Carry torque from a servo's last pinion to its arm. Heights start at the gear's underside; angles start at the stop pin.

- Pinion: 7 teeth, module 0.4, 25 degrees, shift +0.3, up to 3.25, axis 5.7 mm away; ratio 3 : 1.
- Radial room beside the teeth: 4.75 mm.
- Shaft from below: 1.40 mm, up to 3.3; from 1.7 up it has a flat 0.42 mm from its axis, at 0 degrees. It must follow without play.
- Stop pin: 1.2 mm shank, 2.2 long, at height 4.05; its head starts 3.6 mm from the axis.
- Ball bearing 5 × 8 × 2 mm, from 5.1 to 7.1; above it a 5.3 mm hole in the cover, up to 7.9.
- Arm: 25 V serrations, 4.9 over 4.4 mm, from 8.7 to 11.7, one at 90 degrees; above them a 3.7 mm hole up to 12.5, where the screw's head bears; M2.5 screw reaching down to 7.5.

Stall is 0.29 N m, with a 35 N side pull at 14.3. Volume: 30,000 yearly.

One piece of brass C360 from teeth to serrations keeps the stall torque out of any joint. It is turned from bar, then tapped, broached, cross-drilled and hobbed.

The wheel has 21 teeth, 9.15 mm over the tips and 3.3 mm wide. A 7.2 mm hub above it takes the stop pin in a 1.18 mm hole, 0.02 mm tight. A 5.8 mm shoulder meets only the bearing's inner ring, and the journal is 0.005 mm tight in it.

A groove of 4.3 mm under the serrations gives the broach a run-out. It is the weakest section below the arm: 35 N × 6.4 mm / 6.9 mm³ = 32 MPa in bending, low for brass.

From below, a round seat 1.7 mm deep guides the gear on the shaft and into mesh. Only then does the D-shaped hole grip, 0.01 mm tight on the round and 0.015 across the flat. A drilled pocket above it takes the broach's chips. The thread is 5.6 mm deep, more than the screw needs.

The part in build123d (millimetres):

```python
"""Output gear. Its origin is the middle of its underside, the stop pin's hole lies along +x."""

import math
from typing import NamedTuple
from build123d import *

DECK_TOP = 18.5
LEAD_IN = 0.15
MODULE, PRESSURE_ANGLE, BACKLASH = 0.3, 20, 0.008  # off each tooth
MOTOR_BACKLASH = 0.05  # off the first wheel's teeth, since the motor sits in a cored hole
OUTPUT_TOOTH = {"module": 0.4, "pressure_angle": 25}  # thick at the root, for the brass output wheel


class Gear(NamedTuple):
    teeth: int
    shift: float
    tip_d: float
    z: float  # underside of the teeth
    face: float
    bore: float = 0.0
    collar_d: float = 0.0  # a pinion's teeth, turned down, bite into its wheel's round bore like a knurl
    collar_l: float = 0.0
    module: float = MODULE
    pressure_angle: float = PRESSURE_ANGLE
    backlash: float = BACKLASH

    @property
    def is_wheel(self):
        return self.teeth > 17

    @property
    def top(self):
        return self.z + self.face


SHAFT_D = 1.4
SLIDE_PLAY = 0.01
WHEEL_GAP = 0.3
OUTPUT_GAP = 0.2
FIRST_WHEEL = Gear(31, -0.5, 9.6, DECK_TOP + WHEEL_GAP, 0.6, 2.2, backlash=MOTOR_BACKLASH)
SECOND_WHEEL = Gear(30, -0.5, 9.3, FIRST_WHEEL.top + WHEEL_GAP, 0.7, 2.2)
THIRD_WHEEL = Gear(30, -0.66, 9.2, SECOND_WHEEL.top + WHEEL_GAP, 1.2, 2.5)
OUTPUT_WHEEL = Gear(21, -0.04, 9.15, THIRD_WHEEL.top + OUTPUT_GAP, 3.3, **OUTPUT_TOOTH)
EDGE_BREAK = 0.1
BEARING_BORE = 5.0
BEARING_W = 2.0
BEARING_Z = 27.2
HUB_D, SHOULDER_D, SHOULDER_H = 7.2, 5.8, 0.15
STOP_D = 1.2
STOP_HEAD = 1.3
STOP_GRIP = 0.02
STOP_HOLE_L = 2.5
STOP_Z = OUTPUT_WHEEL.top + 0.1 + STOP_HEAD / 2
PILOT_NOSE, TURNED_CHAMFER = (3.5, 0.7), 0.2
JOURNAL_D, JOURNAL_LEAD_IN = BEARING_BORE + 0.005, 0.4
HORN_THREAD, HORN_PITCH, TAP_DEPTH, TAP_DRILL_DEPTH = 2.5, 0.45, 5.6, 6.4  # ISO M2.5
SPLINE_D, SPLINE_ROOT_D, SPLINE_TEETH, SPLINE_LAND, SPLINE_L, SPLINE_TOP = 4.9, 4.4, 25, 0.06, 3.0, 33.8
SPLINE_POINT_D, SPLINE_RELIEF = 4.97, (4.3, 0.8)  # where the flanks would meet; the groove's diameter and width
GEAR_FLAT = 0.41
ROUND_SEAT = 1.7
SHAFT_HOLE_L = 3.4
GEAR_GRIP = 0.01
CHIP_ROOM_D, CHIP_ROOM_L = 1.1, 4.0  # the broach's pilot hole, which touches the flat
NEUTRAL = -90
UP = (Align.CENTER, Align.CENTER, Align.MIN)
DOWN = (Align.CENTER, Align.CENTER, Align.MAX)


def level(z):
    return Plane.XY.offset(z)


def countersink(at, d, depth=LEAD_IN, way=1):
    """A 45 degree lead-in at the mouth of a hole; way: 1 if the mouth looks up."""
    with Locations(Location(at, (0, 0, 0) if way > 0 else (180, 0, 0))):
        Cone(d / 2, d / 2 + depth, depth, align=DOWN, mode=Mode.SUBTRACT)


def drill_point(at, d, way):
    """The 140 degree cone at the end of a drilled hole; way: 1 if it points up."""
    with Locations(Location(at, (0, 0, 0) if way > 0 else (180, 0, 0))):
        Cone(d / 2, 0, d / 2 / math.tan(math.radians(70)), align=UP, mode=Mode.SUBTRACT)


def teeth(gear):
    """Involute teeth with one tooth on +x."""
    angle, pitch_r = math.radians(gear.pressure_angle), gear.module * gear.teeth / 2
    base_r, tip_r, root_r = pitch_r * math.cos(angle), gear.tip_d / 2, pitch_r - gear.module * (1.25 - gear.shift)
    thickness = gear.module * (math.pi / 2 + 2 * gear.shift * math.tan(angle)) - gear.backlash
    foot_r, step = max(base_r, root_r), 2 * math.pi / gear.teeth

    def half(r):
        roll = math.acos(min(1, base_r / r))
        return thickness / (2 * pitch_r) + math.tan(angle) - angle - math.tan(roll) + roll

    def at(r, turn):
        return (r * math.cos(turn), r * math.sin(turn))

    edges = []
    for middle in (k * step for k in range(gear.teeth)):
        for side in (-1, 1):
            edges.append(Edge.make_three_point_arc(*(at(r, middle + side * half(r)) for r in (foot_r, (foot_r + tip_r) / 2, tip_r))))
            if foot_r > root_r:
                edges.append(Edge.make_line(*(at(r, middle + side * half(foot_r)) for r in (root_r, foot_r))))
        edges.append(Edge.make_three_point_arc(*(at(tip_r, middle + side * half(tip_r)) for side in (-1, 0, 1))))
        edges.append(Edge.make_three_point_arc(*(at(root_r, middle + turn) for turn in (half(foot_r), step / 2, step - half(foot_r)))))
    return Face(Wire(edges))


def d_section(z, d, flat):
    """A round with one flat on +x."""
    with BuildSketch(level(z)) as outline:
        Circle(d / 2)
        with Locations((flat, 0)):
            Rectangle(d, d, align=(Align.MIN, Align.CENTER), mode=Mode.SUBTRACT)
    return outline.sketch


def shaft_hole():
    return d_section(0, SHAFT_D - GEAR_GRIP, GEAR_FLAT)


def serration(phase=0.0, grip=0.0):
    """The spline's flanks, with a tooth at the angle phase; grip: by how much a socket is smaller on its radius."""
    pitch, land = 360 / SPLINE_TEETH, math.degrees(SPLINE_LAND / SPLINE_D)
    tooth = [(SPLINE_ROOT_D, land - pitch / 2), (SPLINE_POINT_D, 0), (SPLINE_ROOT_D, pitch / 2 - land)]
    with BuildSketch() as outline:
        Polygon([Vector(d / 2 - grip, 0).rotate(Axis.Z, phase + k * pitch + turn) for k in range(SPLINE_TEETH) for d, turn in tooth], align=None)
    return outline.sketch


def output_steps():
    """The output gear's turned steps from its nose down: diameter, and height over the gear's underside."""
    steps = [(PILOT_NOSE[0], SPLINE_TOP + PILOT_NOSE[1]), (SPLINE_D, SPLINE_TOP), (JOURNAL_D, BEARING_Z + BEARING_W + SHOULDER_H),
             (SHOULDER_D, BEARING_Z), (HUB_D, BEARING_Z - SHOULDER_H), (OUTPUT_WHEEL.tip_d, OUTPUT_WHEEL.top)]
    return [(d, z - OUTPUT_WHEEL.z) for d, z in steps]


(nose_d, top), (_, spline_top), *lower = output_steps()
tap_drill = HORN_THREAD - HORN_PITCH
with BuildPart() as gear:
    Cylinder(SPLINE_D / 2, spline_top, align=UP)
    chamfer(gear.edges().group_by(Axis.Z)[-1], TURNED_CHAMFER)
    Cylinder(nose_d / 2, top, align=UP)
    for d, height in lower[:-1]:
        Cylinder(d / 2, height, align=UP)
    with Locations((0, 0, lower[0][1])):
        Cone(JOURNAL_D / 2, SPLINE_D / 2, JOURNAL_LEAD_IN, align=UP)
    extrude(teeth(OUTPUT_WHEEL), OUTPUT_WHEEL.face, dir=(0, 0, 1))
    # Relief groove and serrations
    with BuildSketch(level(spline_top - SPLINE_L)):
        Circle(HUB_D / 2)
        Circle(SPLINE_RELIEF[0] / 2, mode=Mode.SUBTRACT)
    extrude(amount=-SPLINE_RELIEF[1], mode=Mode.SUBTRACT)
    with BuildSketch(level(spline_top - SPLINE_L)):
        Circle(HUB_D / 2)
        add(serration(-NEUTRAL), mode=Mode.SUBTRACT)
    extrude(amount=SPLINE_L, mode=Mode.SUBTRACT)
    # Thread for the horn screw
    with Locations((0, 0, top)):
        Cylinder(HORN_THREAD / 2, TAP_DEPTH, align=DOWN, mode=Mode.SUBTRACT)
        Cylinder(tap_drill / 2, TAP_DRILL_DEPTH, align=DOWN, mode=Mode.SUBTRACT)
    drill_point((0, 0, top - TAP_DRILL_DEPTH), tap_drill, way=-1)
    countersink((0, 0, top), HORN_THREAD, EDGE_BREAK)
    # The round seat guides the gear into mesh; then it is pressed on the shaft's flatted end, down to the step
    extrude(shaft_hole(), SHAFT_HOLE_L, mode=Mode.SUBTRACT)
    Cylinder((SHAFT_D + SLIDE_PLAY) / 2, ROUND_SEAT, align=UP, mode=Mode.SUBTRACT)
    with Locations((GEAR_FLAT - CHIP_ROOM_D / 2, 0)):
        Cylinder(CHIP_ROOM_D / 2, CHIP_ROOM_L, align=UP, mode=Mode.SUBTRACT)
    drill_point((GEAR_FLAT - CHIP_ROOM_D / 2, 0, CHIP_ROOM_L), CHIP_ROOM_D, way=1)
    countersink((0, 0, 0), SHAFT_D, EDGE_BREAK, way=-1)
    # Cross hole for the stop pin
    with Locations(Plane.YZ.offset(HUB_D / 2 - STOP_HOLE_L)), Locations((0, STOP_Z - OUTPUT_WHEEL.z)):
        Cylinder((STOP_D - STOP_GRIP) / 2, STOP_HOLE_L, align=UP, mode=Mode.SUBTRACT)
        drill_point((0, 0, 0), STOP_D - STOP_GRIP, way=-1)

result = gear.part
```
